- Make the mock cockpit window on top of a toy quadcopter; it should stand out from a glossy black body.
- Datum: centre of its seat, x across, −y toward the nose, z up. The seat rises 22° toward the tail.
- It drops into a pocket sunk 0.5 below the seat. Round the nose and sides a frame stands 0.2 above the seat. Half widths of the pocket (x at y): 0 at −11.8, 7.2 at −10.2, 9.0 at −6.6, 9.5 at −1, 8.8 at 5.1, 6.7 at 9.6, 0 at 12.2.
- Under the centre is a well 3.8 across. Its floor lies from z −3.6 down to −4.5 and has a 2.1 hole, reached from inside the body.
- The line stocks 1.7 × 5 tapping screws.
- It must stay on when the aircraft falls 1.5 m onto its back. No fixing may show.
- 100,000 a year.

With no fixing allowed outside, the dome is held by one screw from inside the body. I mould it in ABS and spray it silver. The outline is 0.2 mm smaller than the pocket all round, so it drops in without fitting.

A boss 3.4 mm across reaches down the well to its floor. The 5 mm screw passes 0.9 mm of floor and bites 4.1 mm of boss. Its pilot ends 1.3 mm under the crown, so the point can't break through.

The crown rises only 2.3 mm over the seat, to offer little edge in a fall. The underside is hollowed to leave about 1.2 mm round the boss and a rim about 1.4 mm wide at the sides. A solid dome would be thickest in the middle and would sink there as it cooled, which paint shows up.

The part in CadQuery (millimetres):

```python
"""Dome, drawn in its place on the aircraft: the brief's datum, the centre of the seat, is at DOME_AT."""

import math
from itertools import accumulate
import cadquery as cq

WALL = 0.9
DRAFT = 0.7  # degrees, on the boss and its pilot hole
DOME_AT, DOME_SLOPE, DOME_SUNK = (0, -27, 44.5), 22, 0.5
DOME_PLANE = cq.Plane(cq.Location(DOME_AT, (DOME_SLOPE, 0, 0)))
DOME_PLAN = [(0, -11.6), (4, -11.4), (7.1, -10), (8.8, -6.5), (9.3, -1), (8.6, 5), (6.6, 9.4), (3.5, 11.5), (0, 12)]
DOME_LEVELS = [(-DOME_SUNK, 1), (0.2, 0.975), (0.9, 0.87), (1.55, 0.69), (2, 0.44), (2.2, 0.22), (2.27, 0.03)]  # height over the seat, scale
DOME_HOLLOW = [(-1.1, 0.92), (-DOME_SUNK, 0.85), (0, 0.75), (0.45, 0.6), (0.85, 0.38), (1.05, 0.12)]
DOME_SCREW_Z = 40
SCREW_L = 5
PILOT = 1.3
BOSS_D = 3.5


def lofted(rings):
    """A smooth solid through closed rings of points."""
    middle = rings[len(rings) // 2]
    knots = [0, *accumulate((b - a).Length ** 0.75 for a, b in zip(middle, middle[1:] + middle[:1]))]
    wires = [cq.Wire.assembleEdges([cq.Edge.makeSpline(ring, periodic=True, parameters=knots)]) for ring in rings]
    return cq.Solid.makeLoft(wires)


def both_sides(plan):
    return plan + [(-x, y) for x, y in plan[-2:0:-1]]


def dome_body(levels):
    """The dome's plan, stacked upright on its sloping seat."""
    rise, (_, y0, z0) = math.tan(math.radians(DOME_SLOPE)), DOME_AT
    outline = both_sides(DOME_PLAN)
    return lofted([[cq.Vector(x * f, y0 + y * f, z0 + y * f * rise + h) for x, y in outline] for h, f in levels])


def post(d, z0, z1, at=(0, 0)):
    """A round boss or core pin, d across at z0, that widens by the draft toward z1."""
    wide = d + 2 * abs(z1 - z0) * math.tan(math.radians(DRAFT))
    low, high = (d, wide) if z0 < z1 else (wide, d)
    return cq.Workplane(obj=cq.Solid.makeCone(low / 2, high / 2, abs(z1 - z0), cq.Vector(*at, min(z0, z1))))


foot, screw = DOME_SCREW_Z + WALL, DOME_AT[:2]
above = cq.Workplane(DOME_PLANE).workplane(offset=1.5).rect(20, 20).extrude(10)
boss = post(BOSS_D - 0.1, foot, foot + 8, screw).cut(above)

result = (
    cq.Workplane(obj=dome_body(DOME_LEVELS))
    .cut(cq.Workplane(obj=dome_body(DOME_HOLLOW)))
    .union(boss)
    .cut(post(PILOT, DOME_SCREW_Z + SCREW_L + 0.5, foot - 1, screw))
)
```
